A drone's outer wing ends in an open section, 152 mm in chord and 15% thick, between two 1 mm skins, and this piece closes it against rain and keeps the tip in shape. The leading edge is 50 mm forward of the datum and the trailing edge 102 mm behind it; the wing's outer end is 1,981 mm from the aircraft's centreline, the spar stops at 1,945 and the foam strip in the nose at 1,977. Air loads here are only a few newtons, but the tip gets knocked in handling and faces sun and spilt petrol. Two go on each aircraft, 100 a year.

Closing the wing matters more than strength here, so the plate has no holes at all. The spar ends 33 mm short of it and needs none.

It is 3 mm birch plywood, cut by laser, then painted because its outer face is exposed. Set flush with the skins' ends at 1,981 mm, it leaves 1 mm to the nose strip. The outline can therefore run right into the leading edge and back up both skins where a knock is most likely.

The edge follows the skins with 0.15 mm for adhesive. At the rear it stops 21 mm ahead of the trailing edge, where it is still about 4 mm high; a longer tail would taper to a splinter. The sliver behind it is left to be filled with adhesive.

The part in build123d (millimetres):

```python
"""Tip rib, lying flat: x runs forward from the datum and y up from the chord line; z = 0 is the right rib's inboard face, 1,978 mm from the centreline."""

from build123d import *

GLUE = 0.15  # bond line
TIP_X, KINK_X = 1981, 920
ROOT_LEAD, ROOT_TRAIL = 102, -204
TIP_LEAD, TIP_TRAIL = 50, -102
FOIL_ALONG = (0, 0.002, 0.25, 0.62, 1)  # poles of a section, as shares of its chord
WING_FOIL = {1: (0, 0.07, 0.145, 0.075, 0), -1: (0, 0.06, 0.093, 0.033, 0)}  # cambered, 15% thick
FOIL_INWARD = ((0.8, 0.85), (0.8, 0.3), (0.8, 1.5), (0, 1), (0, 0.85))  # how each pole moves aft and in for a wall of 1
SKIN = 1
PRINTED_EDGE = 0.5  # half the thickness of a printed trailing edge
RIB_T = 3
WEB_T, WEB_BRIDGE = 4, 7
STRIP_T, STRIP_W, STRIP_LIFT, STRIP_SQUEEZE = 8, 12, 0.4, 0.2  # foam strips behind the seams locate both skins and take their bond
CUT = Mode.SUBTRACT
Y = Vector(0, 1, 0)
Z = Vector(0, 0, 1)
FAR = 300


def span(middle, size):
    return middle - size / 2, middle + size / 2


def rounded(corners):
    """A face in the xy plane through corners (x, y, radius)."""
    face = Face(Wire.make_polygon([c[:2] for c in corners]))
    for x, y, radius in corners:
        if radius:
            face = face.fillet_2d(radius, [face.vertices().sort_by_distance((x, y, 0))[0]])
    return face if face.normal_at().Z > 0 else -face


def oblong(centre, size, radius):
    return [(centre[0] + a * size[0] / 2, centre[1] + b * size[1] / 2, radius) for a, b in ((1, 1), (1, -1), (-1, -1), (-1, 1))]


def divide(poles, t):
    """The poles of a Bezier curve before and after t."""
    before, after = [], []
    while poles:
        before, after = [*before, poles[0]], [poles[-1], *after]
        poles = [a + (b - a) * t for a, b in zip(poles, poles[1:])]
    return before, after


def point(poles, t):
    return divide(poles, t)[1][0]


def where(poles, way, value, low=0.0, high=1.0):
    """The t at which a curve reaches value along way."""
    rising = point(poles, high).dot(way) > point(poles, low).dot(way)
    for _ in range(30):
        middle = (low + high) / 2
        low, high = (middle, high) if (point(poles, middle).dot(way) < value) == rising else (low, middle)
    return low


def curve(poles):
    return Edge.make_line(*poles) if len(poles) == 2 else Edge.make_bezier(*poles)


def face_of(section):
    return Face(Wire([curve(side) for side in section]))


def wing_edges(x):
    """Leading and trailing edge at x."""
    share = max(x - KINK_X, 0) / (TIP_X - KINK_X)
    return ROOT_LEAD + (TIP_LEAD - ROOT_LEAD) * share, ROOT_TRAIL + (TIP_TRAIL - ROOT_TRAIL) * share


def foil(x, side, wall=0, edges=None, shape=WING_FOIL, nose=0, tail=0, depth=1, blunt=0):
    """The upper (1) or lower (-1) curve of a section, a wall inside the skin."""
    lead, trail = edges or wing_edges(x)
    chord, drawn, lift = lead - trail, (nose, nose, 0, 0, tail), (0, 0, 0, 0, blunt)
    return [Vector(x, lead - along * chord + out - wall * aft, side * (high * chord * depth + up - wall * inward))
            for along, high, (aft, inward), out, up in zip(FOIL_ALONG, shape[side], FOIL_INWARD, drawn, lift)]


def height(poles, y):
    return point(poles, where(poles, Y, y)).Z


def section(x, wall=0, back=None, **form):
    """A whole section. Inside a wall its nose is flat and it ends at back, or where the room runs out."""
    upper, lower = (foil(x, side, wall, blunt=0 if wall else PRINTED_EDGE, **form) for side in (1, -1))
    if not wall:
        return [upper, [upper[-1], lower[-1]], lower[::-1]]
    back = upper[-1].Y + 12 + 8 * wall if back is None else back
    upper, lower = (divide(poles, where(poles, Y, back))[0] for poles in (upper, lower))
    upper, lower = (divide(poles, where(poles, Z, side, 0, 0.2))[1] for poles, side in ((upper, 1), (lower, -1)))
    return [upper, [upper[-1], lower[-1]], lower[::-1], [lower[0], upper[0]]]


def lying(section):
    """A section across the wing, laid into the xy plane."""
    face = face_of([[Vector(p.Y, p.Z, 0) for p in side] for side in section])
    return face if face.normal_at().Z > 0 else -face


def camber(x, y, **form):
    return (height(foil(x, 1, **form), y) + height(foil(x, -1, **form), y)) / 2


def strip_front(upper, lift):
    """The point of an upper skin's inside that the seam strip's corner lies against."""
    return point(upper, where(upper, Z, lift + STRIP_T / 2 - STRIP_SQUEEZE, 0, 0.4))


def strip_back(x, **form):
    """Where a rib's nose ends, behind the seam strip."""
    return strip_front(foil(x, 1, SKIN, **form), 0 if form else STRIP_LIFT).Y - STRIP_W - GLUE


def notch_z(x, y):
    """Where a rib and a web are halved into each other."""
    return height(foil(x + RIB_T, 1, SKIN), y) - WEB_BRIDGE


def rib(x, holes, slots, back=None, webs=(), whole_nose=False, **form):
    """A plywood rib whose inboard face is at x. Holes are (y, z, diameter); slots are (y, y, width) on the camber line; it is notched for a web at each y."""
    with BuildPart() as plate:
        with BuildSketch():
            add(lying(section(x + RIB_T, SKIN + GLUE, back, **form)))
            for y, z, d in holes:
                with Locations((y, z)):
                    Circle(d / 2, mode=CUT)
            for front, rear, wide in slots:
                ends = [(y, camber(x, y, **form)) for y in (front, rear)]
                SlotCenterPoint(((front + rear) / 2, (ends[0][1] + ends[1][1]) / 2), ends[0], wide, mode=CUT)
            for y in webs:
                add(window(span(y, WEB_T + 2 * GLUE), (notch_z(x, y), FAR)), mode=CUT)
            if not whole_nose:
                add(window((strip_back(x + RIB_T, **form), FAR), (-FAR, FAR)), mode=CUT)
        extrude(amount=RIB_T)
    return plate.part


def window(x, y, radius=0):
    return rounded(oblong((sum(x) / 2, sum(y) / 2), (abs(x[1] - x[0]), abs(y[1] - y[0])), radius))


result = rib(TIP_X - RIB_T, (), (), whole_nose=True)
```
